A robotic mower backs up to its charging station, and this upright part carries the two charging contacts into the mower's tail. With x from the docked mower's drive axle toward its tail and z from the plate under its wheels, the tail ends at x 358. Its guides, 66 mm apart at x 297 to 301, lead to charging plates at z 154, y ±17, with a roof at z 170.

The part stands in a pocket of the station's base, x 334.4 to 446.6, y ±79.6, floor at z 4, with holes at x 354, y ±56 and x 430, y ±70. It also holds two 10 mm wide contact strips at y ±17, z 146, an upright 80 x 60 mm circuit board centred at z 86 with holes at ±35 and ±25 mm, a 6 mm lamp at z 125, a rear cover and a cap. The mower may push with 80 N at z 163. Outdoors all season; 100,000 a year.

Sun, rain and the volume point to moulded ASA, with 3.4 mm walls, 2.4 mm in the tongue. The tool opens along the tongue, so tongue, lamp hole and all bosses for board, contacts and cover lie along x; one slide from below forms the foot.

The tongue is 60 mm wide, narrowing to 57 mm at its tip at x 293. That leaves about 4.5 mm a side between the guides. Its top lies at about z 167, its lower edge rises from z 153 at the root to 158 at the tip, and it is open underneath, so the contact strips can hang out below it and bear on its roof.

The wide foot answers the push. 80 N act 159 mm above its underside, and the front screws sit 92 mm ahead of its rear edge: 80 x 159 / 92 = 138 N, or 69 N for each front screw. A blended root joins walls and foot. The back is open for fitting the board, with a low sill across its bottom.

The model, in build123d:

```python
"""Tower."""

import math
from bisect import bisect
from functools import cache
from build123d import *

WALL = 3.4
SEAM = 0.6
DRAFT, PIN_DRAFT = 1, 0.6
FOOT = (335, 446, 79, 4, 17)  # the tower's foot: x from and to, half width, underside, top
FOOT_SCREWS = [(354, 56), (430, 70)]
TOWER = [(17, 375.5, 65), (80, 376.5, 61), (140, 377, 56.5), (162, 374, 54.5), (178, 364, 53), (192, 346, 52)]  # height, front, half width
TOWER_TOP = [(300, 187), (520, 189.9)]
TOWER_SEAM = [(385, 200), (388, 190), (400, 177, 15), (423, 36, 8), (470, 33)]
CAP_SCREWS = [(384, 27)]
TONGUE, TONGUE_EDGE = (293, 30, 158, 167.5), [(280, 158.6), (400, 151.4)]  # tip, half width, underside, top; its lower edge
CONTACT_Y = 17
CONTACT_PATH = [(390, 140), (390, 160), (345, 163.8), (305, 153.4), (297, 158.5)]  # the strip's underside; its knee bears on the tongue's roof
CONTACT_SCREW_Z = 146
STATION_BOARD = (392, 86, 80, 60)  # x, height of its middle, width, height
STATION_BOARD_HOLES = [(35, 25), (-35, 25), (35, -25), (-35, -25)]
BACK_SCREWS, BACK_SEAT = [(38, 128), (50, 44)], 402  # y, height
LAP, LAP_SPAN, LAP_UNDER = 4, (46, 172), 1.5  # the cover's lip inside the tower's walls: its reach, its heights, its depth under the skin
LAMP_Z, LAMP_D = 125, 6  # the status lamp, behind the docked mower
PILOT = 3.2
SMALL_PILOT = 2.35


def read(table, x):
    """The value at x on a curve that passes through the table's rows and never overshoots them."""
    xs = [row[0] for row in table]
    rates = [(b[1] - a[1]) / (b[0] - a[0]) for a, b in zip(table, table[1:])]
    slopes = [rates[0], *(2 * p * q / (p + q) if p * q > 0 else 0 for p, q in zip(rates, rates[1:])), rates[-1]]
    k = min(max(bisect(xs, x) - 1, 0), len(xs) - 2)
    h = xs[k + 1] - xs[k]
    t = min(max((x - xs[k]) / h, 0), 1)
    return (1 + 2 * t) * (1 - t) ** 2 * table[k][1] + t * (1 - t) ** 2 * h * slopes[k] + t * t * (3 - 2 * t) * table[k + 1][1] + t * t * (t - 1) * h * slopes[k + 1]


def steps(first, last, count):
    return [first + (last - first) * k / (count - 1) for k in range(count)]


def both(places):
    """Each place on the left and on the right."""
    return [(x, side * y, *rest) for x, y, *rest in places for side in (-1, 1)]


def inset(corners, by):
    """The outline (u, v, radius) moved inward."""
    points = [Vector(*c[:2]) for c in corners]
    hand = math.copysign(1, sum(a.cross(b).Z for a, b in zip(points, points[1:] + points[:1])))
    moved = []
    for k, (p, corner) in enumerate(zip(points, corners)):
        a, b = (p - points[k - 1]).normalized(), (points[(k + 1) % len(points)] - p).normalized()
        q = p + Vector(-a.Y - b.Y, a.X + b.X) * (hand * by / (1 + a.dot(b)))
        moved.append((q.X, q.Y, *(max(r - by * hand * math.copysign(1, a.cross(b).Z), 0.4) for r in corner[2:] if r)))
    return moved


def outline(corners, level=0, plane=Plane.XY):
    """A closed wire through corners (u, v) or (u, v, radius)."""
    points, turns = [Vector(*c[:2], level) for c in corners], []
    for k, (p, corner) in enumerate(zip(points, corners)):
        a, b = (points[k - 1] - p).normalized(), (points[(k + 1) % len(points)] - p).normalized()
        r, half = sum(corner[2:]), math.radians(a.get_angle(b)) / 2
        turns.append([p + a * (r / math.tan(half)), p + (a + b).normalized() * (r / math.sin(half) - r), p + b * (r / math.tan(half))] if r else [p])
    edges = []
    for turn, following in zip(turns, turns[1:] + turns[:1]):
        turn = [plane.from_local_coords(p) for p in turn]
        edges += [Edge.make_three_point_arc(*turn)] if len(turn) == 3 else []
        edges.append(Edge.make_line(turn[-1], plane.from_local_coords(following[0])))
    return Wire(edges)


def oblong(u0, u1, v0, v1, r=0):
    return [(u0, v0, r), (u1, v0, r), (u1, v1, r), (u0, v1, r)]


def prism(corners, start, end, draft=0, plane=Plane.XY):
    """The outline drawn out from start to end; it narrows toward the end by the draft."""
    if not draft:
        return Solid.extrude(Face(outline(corners, start, plane)), plane.z_dir * (end - start))
    return Solid.make_loft([outline(corners, start, plane), outline(inset(corners, abs(end - start) * math.tan(math.radians(draft))), end, plane)], True)


def across(corners, y0=-300, y1=300):
    """A side view (x, z) drawn out across the mower."""
    return prism(corners, -y0, -y1, 0, Plane.XZ)


def below(edge, lift=0):
    """All that lies under a line (x, z) of the side view."""
    return across(inset([*edge, (edge[-1][0], -60), (edge[0][0], -60)], -lift))


def pin(u, v, start, end, d, draft=0, plane=Plane.XY):
    """A boss or hole of diameter d at its start; it narrows toward the end by the draft."""
    foot = Plane(plane.from_local_coords((u, v, start)), plane.x_dir, plane.z_dir * math.copysign(1, end - start))
    long = abs(end - start)
    return Solid.make_cone(d / 2, d / 2 - long * math.tan(math.radians(draft)), long, foot) if draft else Solid.make_cylinder(d / 2, long, foot)


def boss(x, y, root, end, d=8, pilot=PILOT, plane=Plane.XY):
    """A screw boss and its pilot hole, which is cored down to the wall if the core pin bears it."""
    grown = 2 * abs(end - root) * math.tan(math.radians(PIN_DRAFT))
    deep = min(abs(end - root) - 1, 10.5 * pilot)
    return pin(x, y, root, end, d + grown, PIN_DRAFT, plane), pin(x, y, end, end + math.copysign(deep, root - end), pilot, PIN_DRAFT, plane)


def add_bosses(bosses):
    add([solid for solid, _ in bosses])
    add([hole for _, hole in bosses], mode=Mode.SUBTRACT)


def foot_plan(grown=0):
    return inset(oblong(FOOT[0], FOOT[1], -FOOT[2], FOOT[2], 9), -grown)


@cache
def tower_form(t=0):
    lean, fronts, halves = 100 * math.tan(math.radians(DRAFT)), [row[:2] for row in TOWER], [row[::2] for row in TOWER]
    sections = []
    for z in steps(TOWER[0][0] - 16 - t, TOWER[-1][0] + t, 17):
        x = read(fronts, z) + t * math.hypot(1, (read(fronts, z + 1) - read(fronts, z - 3)) / 4) + min(z - TOWER[0][0], 0) / 40
        half = read(halves, z) - t - min(z - TOWER[0][0], 0) / 20
        sections.append(outline([(x, -half, 10 - t), (480 + t, -half - lean), (480 + t, half + lean), (x, half, 10 - t)], z))
    return Solid.make_loft(sections) & below(TOWER_TOP, -t)


def behind_seam(gap=0):
    return across(inset([*TOWER_SEAM, (500, TOWER_SEAM[-1][1]), (500, 200)], gap))


def lap(play=0):
    """The room of the cover's lip, which reaches forward inside the tower's side walls."""
    low, high = LAP_SPAN
    return (tower_form(LAP_UNDER + 0.3 - play) & behind_seam(-LAP - 2 * play) & prism(oblong(385, 430, -80, 80), low - play, high + play)) - behind_seam(SEAM + 1)


def foot_top(drop=0):
    return [(300, FOOT[4] - 2 - drop), (520, FOOT[4] + 1 - drop)]


def tower_root():
    """The blend from the tower's walls into its foot."""
    (x0, z0), (x1, z1), (_, x, half) = *foot_top(), TOWER[0]
    level = Plane((0, 0, z0 - x0 * (z1 - z0) / (x1 - x0)), (x1 - x0, 0, z1 - z0), (z0 - z1, 0, x1 - x0))
    plan = [(x, -half, 10), (480, -half - 1.8), (480, half + 1.8), (x, half, 10)]
    return Solid.make_loft([outline(inset(plan, -out), up, level) for out, up in ((5.5, -0.4), (2.6, 0.6), (0.7, 2.4), (-0.9, 6))])


def tower_sill(t):
    """The low wall, t thick, that closes the tower's back under its cover."""
    x = FOOT[1] - 1 - t
    return across([(x + 0.5, -10), (500, -10), (500, 40), (x - 0.4, 40)])


def tongue_form(t=0):
    tip, half, low, top = TONGUE
    return Solid.make_loft([outline(oblong(t - w, w - t, low - 10, z - t, 3 - t * 0.8), x, Plane.YZ) for x, w, z in ((tip + t, half - 1.5, top - 1.2), (380 + 2 * t, half, top))], True)


x, z, _, _ = STATION_BOARD
with BuildPart() as tower:
    add([tower_form(), tower_root()])
    add(behind_seam() + below(foot_top(1.5)) + prism(oblong(FOOT[1] - 1, 500, -100, 100), 0, 50), mode=Mode.SUBTRACT)
    add((prism(foot_plan(), FOOT[4] + 1, FOOT[3], DRAFT) & below(foot_top())) - (prism(foot_plan(-2.5), FOOT[3] - 1, FOOT[4], DRAFT) & below(foot_top(WALL))))
    # The tongue that enters the mower's tail, and the bosses inside
    add(tongue_form() - below(TONGUE_EDGE))
    add([tower_form(WALL) - tower_sill(WALL), tongue_form(2.4) - below(TONGUE_EDGE, -0.3)], mode=Mode.SUBTRACT)
    add([lap(0.3), pin(0, LAMP_Z, 370, 385, LAMP_D, 0, Plane.YZ)], mode=Mode.SUBTRACT)
    add_bosses([boss(u, v, FOOT[4] - 2.6, FOOT[3]) for u, v in both(FOOT_SCREWS)])
    add_bosses([boss(side * CONTACT_Y, CONTACT_SCREW_Z, 378.6, CONTACT_PATH[0][0], 6, SMALL_PILOT, Plane.YZ) for side in (-1, 1)]
               + [boss(u, z + v, 378.6, x, 6, SMALL_PILOT, Plane.YZ) for u, v in STATION_BOARD_HOLES]
               + [boss(side * u, v, 378.6, BACK_SEAT, 8, PILOT, Plane.YZ) for u, v in BACK_SCREWS for side in (-1, 1)])
    add([prism([(u - 2.2, v - 2.15, 2), (u + 25, v - 2.5), (u + 25, v + 2.5), (u - 2.2, v + 2.15, 2)], 183, 195) for u, v in both(CAP_SCREWS)], mode=Mode.SUBTRACT)

result = tower.part
```
